Inside a small rover's chassis, a thin upright wall runs lengthwise and ends just short of each end panel. This part ties the wall's end to the panel. Forty are needed a year.

Measured from the panel's inner face and the wall's centre line:
- The panel is 3 mm thick, with four 5.5 mm holes on 20 mm across and 45 mm up, centred on the wall. The screws are M5 x 12.
- The wall is 2 mm thick and 88 mm high, square to the panel, and ends 10.25 mm from it.
- Rails above and below leave 90 mm of height, centred on the holes.
- The wall must slide in along its own plane, and may move sideways by no more than 0.6 mm in all.
- It pushes sideways with up to 31 N when the rover is jolted.
- The place is dry and closed.

The wall has to slip in endways and then stay put sideways, so a groove does the job without any screw through the thin sheet. I mill the post from 6061 aluminium, because it needs both a groove and strong threads, and forty a year do not pay for a special extrusion.

The groove is 2.5 mm wide, which leaves 0.5 mm of play in all round a 2 mm wall. It is 6 mm deep, so 5.75 mm of the wall is held. The post is 16 mm deep, which puts the groove's bottom 10 mm from the panel, just clear of the wall's end.

Four M5 threads go right through. The screws use 9 mm of them after the 3 mm panel. A width of 32 mm leaves 3.5 mm of metal outside the threads. The height is 89.5 mm, so the post fits between the rails with 0.25 mm free at each end.

The model, in FreeCAD:

```python
"""Channel post. Its groove takes the end of the upright wall. z = 0 is the grooved face, the panel's inner face lies at z = -16, and y is up."""

import FreeCAD as App
import Part
from FreeCAD import Vector

FRAME_H = 140
RAIL = 25
PANEL_H = FRAME_H - 2 * RAIL
PANEL_ROWS = 45
CHANNEL_POST = (32, 16)
POST_COLUMNS = 20
GROOVE_W, GROOVE_DEPTH, PLAY = 2.5, 6, 0.25
SIDES = (-1, 1)


def grid(spacing, at=(0, 0)):
    """The corners of a screw pattern; two spots if one spacing is 0."""
    return sorted({(at[0] + i * spacing[0] / 2, at[1] + j * spacing[1] / 2) for i in SIDES for j in SIDES})


def box(width, height, depth):
    """A box centred in x and y, with its top at z = 0."""
    return Part.makeBox(width, height, depth, Vector(-width / 2, -height / 2, -depth))


def holes(spots, d, depth):
    """Holes that go down from z = 0."""
    return [Part.makeCylinder(d / 2, depth, Vector(x, y, -depth)) for x, y in spots]


width, depth = CHANNEL_POST
post = box(width, PANEL_H - 2 * PLAY, depth)
post = post.cut(box(GROOVE_W, PANEL_H, GROOVE_DEPTH))
post = post.cut(holes(grid((POST_COLUMNS, PANEL_ROWS)), 5, depth))

result = post.removeSplitter()
Part.show(result)
```
